While a wafer aligner shifts its vacuum chuck to a better place, the wafer lies on six small pins in the table. Design the pin.
- The table is aluminium, 8 mm thick, with a reamed through hole of 2 mm H7 for each pin.
- The lowered chuck's face is level with the table's top. The wafer must then lie at least 1.5 mm clear of it.
- The raised wafer is 15 mm above the table, and a robot blade 4 mm thick passes between it and the pins.
- A 200 mm wafer weighs 53 g. One pin may briefly carry all of it, 0.5 N.
- Only the wafer's back is touched. The pin must drain static, leave no scratch and shed no particles.
- All six tips must lie in one plane without adjustment.
- Quantity: 1800 a year, with no money for a mould.

Static-dissipative PEEK is softer than silicon and drains charge. The pin is turned, as 1800 a year don't pay for a mould.

The head is 3 mm in diameter and 2 mm high. That keeps the wafer 2 mm off the lowered chuck and leaves 13 mm under a raised wafer for the 4 mm blade. Its underside rests on the table round the 2 mm hole, so the turned head height alone sets the tip's plane.

The top edge has a 1 mm radius, so no corner can scratch. A flat of 1 mm diameter remains. If one pin carries the whole wafer, the pressure is 0.5 / 0.79 = 0.6 MPa, far below what PEEK bears.

The stem is 4 mm long and 1.9 mm thick, with two short lands of 2.06 mm. Only these are squeezed in the hole, so the pin goes in with little force and needs no glue. The lower half of the hole stays open, and a worn pin can be pushed out from below.

The model, in CadQuery:

```python
"""Rest pin."""

import cadquery as cq

PIN_D, PIN_H, PIN_R = 3, 2, 1
PIN_STEM_D = 1.9
PIN_STEM_L = 4
BARB_PITCH = 2
BARB = [(PIN_STEM_D, 0), (2.06, 1.2), (2.06, 1.7)]  # lead-in, and the land that grips in the reamed hole
PIN_STEM = [(d, start + z) for start in range(-PIN_STEM_L, 0, BARB_PITCH) for d, z in BARB]


def turned(*profile):
    """Revolves a closed profile of (diameter, z) about z."""
    return (
        cq.Workplane("XZ")
        .polyline([(d / 2, z) for d, z in profile])
        .close()
        .revolve(360, (0, 0, 0), (0, 1, 0))
    )


pin = (
    cq.Workplane("XY")
    .circle(PIN_D / 2)
    .extrude(PIN_H)
    .faces(">Z")
    .edges()
    .fillet(PIN_R)
    .union(turned((0, -PIN_STEM_L), *PIN_STEM, (PIN_STEM_D, 0), (0, 0)))
)

result = pin
```
